The rudder's lever turns this shaft, and a magnet on its far end tells a sensor the angle. Measured from the lever's end:

- 0 to 25 mm: lever hub, which needs a 10 h7 shaft and is held by a set screw;
- 25.5 to 32.5 mm: a rubber shaft seal for 10 mm, wet with sea water;
- 38 to 46 and 62 to 70 mm: two ball bearings, 10 mm bore, inner rings 15.1 mm outside. The rings must not move along the shaft; the second is kept by a DIN 471 circlip;
- from 76.5 mm: a magnet holder with a 6 mm bore, to be bonded, and secured by a 2 mm pin at 80.5 mm.

At the lever's end it takes 250 N sideways and 70 N along the axis either way. It turns slowly, mostly to and fro, for years. 300 a year.

Worst bending is at the first bearing's centre, 42 mm from the load: 250 × 42 / 98.2 = 107 MPa in a 10 mm section. Annealed 316 yields at about 205 MPa and resists sea water, so I turn the shaft from it, then grind and passivate it. Slow swinging should let the seal run on unhardened steel; its wear is to be tested, and so is the shaft under the lip, where 316 can pit in standing sea water.

A 12 mm shoulder fills the 16 mm between the bearings. Both inner rings press against it, so it carries the axial load either way, and it stays well below their 15.1 mm. Reliefs 9.6 across at its two faces let the grinding wheel run out; the front one is stressed about as highly, before its corners are counted. The load swings for years, and 316 has a fatigue strength of about 240 MPa. Nearly sharp corners, of 0.1 mm radius, would raise the stress about 2.7 times, to over 270 MPa, so they have a 0.4 mm radius. Even then the notch raises the stress about 1.9 times, to some 200 MPa. On the seat's side the relief is only 0.2 mm deep, too low for a square wall with that radius, so its floor slopes up to the seat at 30°. At the shoulder the radius ends 0.2 mm above the seat, within the bearing ring's own 0.3 mm corner, so the ring still sits flat.

The bearing seats are 10.01 for a press fit; the first begins at 34 mm, 4 mm before its ring's place. Next to them it is 9.99, so a ring slides freely until it reaches its seat.

The lever's end has a flat, 16 long and 1 deep, so the screw cannot raise a burr on the round. The far end steps down to a 5.96 stub, 8 long, with a 1.98 cross hole that grips the pin.

The model, in build123d:

```python
"""Shaft, along Z: the lever's end is at z = -65, and the magnet's end points to +Z."""

import math
from build123d import *

FLANGE_T = 9
LEAD_IN = 0.5
NECK_L = 40
COLLAR_T = 3
COLLAR_X = FLANGE_T + COLLAR_T
PIN_GRIP = 0.02
SHAFT_D, SHAFT_FIT, SHAFT_OUT = 10, 0.01, 25
TIP_X = -NECK_L - SHAFT_OUT
FLAT_L, FLAT_DEPTH, CENTRE_D = 16, 1, 2.5  # flat for the lever's screw, and centre hole
BEARING_W = 8
BEARING_SPAN = 24
JOURNAL_GRIP = 0.01
REAR_BEARING_X = -3
FRONT_BEARING_X = REAR_BEARING_X - BEARING_SPAN
SHOULDER_X, SHOULDER_D = FRONT_BEARING_X + BEARING_W, 12
CLIP_X = REAR_BEARING_X + BEARING_W
SHAFT_GROOVE_D = 9.6
SHAFT_GROOVE_W = 1.1
RELIEF_W, RELIEF_D = 1.1, 9.6
RELIEF_FLOOR, RELIEF_R = 0.75, 0.4  # from its floor the relief slopes up to the seat at 30 degrees; the radius is against fatigue
SHIM_T = 1
SHIM_X = FRONT_BEARING_X - SHIM_T
WAVE_ROOM = 3
BORE_FLOOR_X = SHIM_X - WAVE_ROOM
SPACER_L = 18
SENSOR_X = COLLAR_X + SPACER_L
AIR_GAP = 3.2
CHIP_H, ELEMENT_DEPTH = 1.7, 0.4
MAGNET_FACE_X = SENSOR_X - CHIP_H + ELEMENT_DEPTH - AIR_GAP
HOLDER_L = 14
STUB_D = 6
STUB_L = 8
GLUE_PLAY = 0.04
HOLDER_X = MAGNET_FACE_X - HOLDER_L
PIN_D = 2
PIN_AT = STUB_L / 2


def half_section(*corners):
    """Half the section of a round piece about Z, from (diameter, z) corners."""
    with BuildSketch(Plane.XZ) as section:
        with BuildLine():
            Polyline(*[(d / 2, z) for d, z in corners], close=True)
        make_face()
    return section.sketch


plain, journal, stub = SHAFT_D - SHAFT_FIT, SHAFT_D + JOURNAL_GRIP, STUB_D - GLUE_PLAY
end = HOLDER_X + STUB_L
with BuildPart() as shaft:
    revolve(half_section(
        (0, TIP_X + CENTRE_D / 2 / math.tan(math.radians(30))), (CENTRE_D, TIP_X),
        (plain - 2 * LEAD_IN, TIP_X), (plain, TIP_X + LEAD_IN), (plain, BORE_FLOOR_X), (journal, BORE_FLOOR_X),
        (journal, SHOULDER_X - RELIEF_W), (RELIEF_D, SHOULDER_X - RELIEF_FLOOR), (RELIEF_D, SHOULDER_X), (SHOULDER_D, SHOULDER_X),
        (SHOULDER_D, REAR_BEARING_X), (RELIEF_D, REAR_BEARING_X), (RELIEF_D, REAR_BEARING_X + RELIEF_FLOOR), (journal, REAR_BEARING_X + RELIEF_W),
        (journal, CLIP_X), (plain, CLIP_X), (plain, HOLDER_X - LEAD_IN), (plain - 2 * LEAD_IN, HOLDER_X),
        (stub, HOLDER_X), (stub, end - LEAD_IN), (stub - 2 * LEAD_IN, end), (0, end)), Axis.Z)
    # Corners of the grinding reliefs, rounded before the circlip's groove is cut to the same diameter
    fillet([edge for edge in shaft.edges().filter_by(GeomType.CIRCLE) if abs(edge.radius - RELIEF_D / 2) < 1e-4], RELIEF_R)
    with BuildSketch(Plane.XY.offset(CLIP_X)):  # DIN 471 groove
        Circle(SHOULDER_D)
        Circle(SHAFT_GROOVE_D / 2, mode=Mode.SUBTRACT)
    extrude(amount=SHAFT_GROOVE_W, mode=Mode.SUBTRACT)
    with Locations((0, FLAT_DEPTH - SHAFT_D / 2, TIP_X)):
        Box(SHAFT_D, SHAFT_D, FLAT_L, align=(Align.CENTER, Align.MAX, Align.MIN), mode=Mode.SUBTRACT)
    with Locations((0, 0, HOLDER_X + PIN_AT)):
        Cylinder((PIN_D - PIN_GRIP) / 2, SHAFT_D, rotation=(90, 0, 0), mode=Mode.SUBTRACT)

result = shaft.part
```
